A cast hood covers the encoder of a servo motor, and dealers take it off for repairs; this gasket keeps dust and splash out of the joint. The hood's rim is 2.5 mm wide and follows an outline 110 mm wide, from 50 mm below the motor's axis to 94 above, with corners cut off by 18 mm; metal feet hold the rim 1 mm from the flat face opposite, and eight locating tongues begin 3.65 mm inside the outline. It should stay with the hood when that is lifted, and 3000 motors are built each year.

Only four screws pull a long, thin rim down, so the seal must be soft. Closed-cell silicone foam, 1.5 mm thick, is squeezed by a third in the 1 mm gap that the feet set.

The gasket is one closed band, without joints. Its outer edge lies 0.2 mm inside the hood's outline, so it does not show or catch; its inner edge is 3.5 mm inside, just clear of the tongues. The 3.3 mm width covers the rim's inner edge, leaves 2.3 mm under pressure and is still easy to handle. The tongues also guide it into place.

The foam is self-adhesive on one side and sticks to the hood's rim, so it comes away with the hood. It is cut on its backing paper with a steel-rule die.

CAD program (build123d, mm):

```python
"""Hood gasket. Self-adhesive closed-cell silicone foam; it is laid round the hood's tongues and sticks to its rim."""

from math import radians, tan
from build123d import *

FOAM = 1.5
HOOD_W, HOOD_TOP, HOOD_BOTTOM, HOOD_CORNER = 110, 94, -50, 18
TONGUE_INSET = 3.65


def rounded_outline(corners):
    """A face from corners (x, y, radius)."""
    with BuildSketch() as outline:
        Polygon(*[c[:2] for c in corners], align=None)
        for x, y, r in corners:
            if r:
                fillet(outline.vertices().sort_by_distance((x, y, 0))[0], r)
    face = outline.sketch.face()
    return face if face.normal_at().Z > 0 else -face


def hood_corners(inset=0, radius=2):
    side, top, bottom = HOOD_W / 2 - inset, HOOD_TOP - inset, HOOD_BOTTOM + inset
    corner = HOOD_CORNER - inset * (1 - tan(radians(22.5)))
    half = [(side - corner, bottom), (side, bottom + corner), (side, top - corner), (side - corner, top)]
    return [(x, y, radius) for x, y in half] + [(-x, y, radius) for x, y in reversed(half)]


HOOD_GASKET_INSETS = (0.2, TONGUE_INSET - 0.15)

with BuildPart() as gasket:
    extrude(rounded_outline(hood_corners(HOOD_GASKET_INSETS[0])), FOAM)
    extrude(rounded_outline(hood_corners(HOOD_GASKET_INSETS[1])), FOAM, mode=Mode.SUBTRACT)

result = gasket.part
```
